An earthing screw enters a power board from outside and touches a live contact behind it. This threaded piece on the board holds the screw and connects it to earth. In mm from the board's outer face:

- Board: 1.6 thick, with a plated 4.4 hole in an earth track. Nothing may stand out on its inner face.
- Screw: M3 thread, with a plain neck 2.68 thick and 1 long under its head. It bears through a spring washer 5.5 × 0.7; the head is 2.4 high. A 2.3 pin on its end passes right through.
- The housing's outer face lies 5.3 out, and the head must not project from it.
- It carries surges and filter current, and must stay in place when the screw is undone.
- 100,000 a year, two for each drive.

The nut is bought as a turned part. It is of steel, which holds an M3 thread in a short length, and tinned so that it can be soldered to the earth track.

Its body is 6 mm across, a little more than the 5.5 mm washer, so the washer bears on metal all round. The height follows from the housing: 2 mm of nut, 0.7 mm of washer and 2.4 mm of head make 5.1 mm of the 5.3 mm there are.

A spigot of 4.2 mm centres the nut in the 4.4 mm hole and gives the solder a second surface. At 1.4 mm it ends 0.2 mm short of the board's inner face. It also lengthens the thread to 2.9 mm, nearly six turns.

The mouth is opened to 3.2 mm for a depth of 0.5 mm. The screw's neck runs 0.3 mm past the washer and is thicker than the thread's core of about 2.46 mm; without this recess it would jam before the head is tight.

CAD program (CadQuery, mm):

```python
"""Side nut."""

import cadquery as cq

SIDE_NUT, SIDE_SPIGOT = (6, 2), (4.2, 1.4)  # soldered to the power board's outer face: diameter and height
SIDE_MOUTH = (3.2, 0.5)  # the nut's mouth has no thread, so that the screw's neck goes into it
M3 = 3


def spigot_nut(thread, shank, length, body, height):
    return (
        cq.Workplane("XY")
        .circle(body / 2)
        .extrude(height)
        .faces("<Z")
        .workplane()
        .circle(shank / 2)
        .extrude(length)
        .faces(">Z")
        .workplane()
        .cboreHole(thread, *SIDE_MOUTH)
    )


result = spigot_nut(M3, *SIDE_SPIGOT, *SIDE_NUT)
```
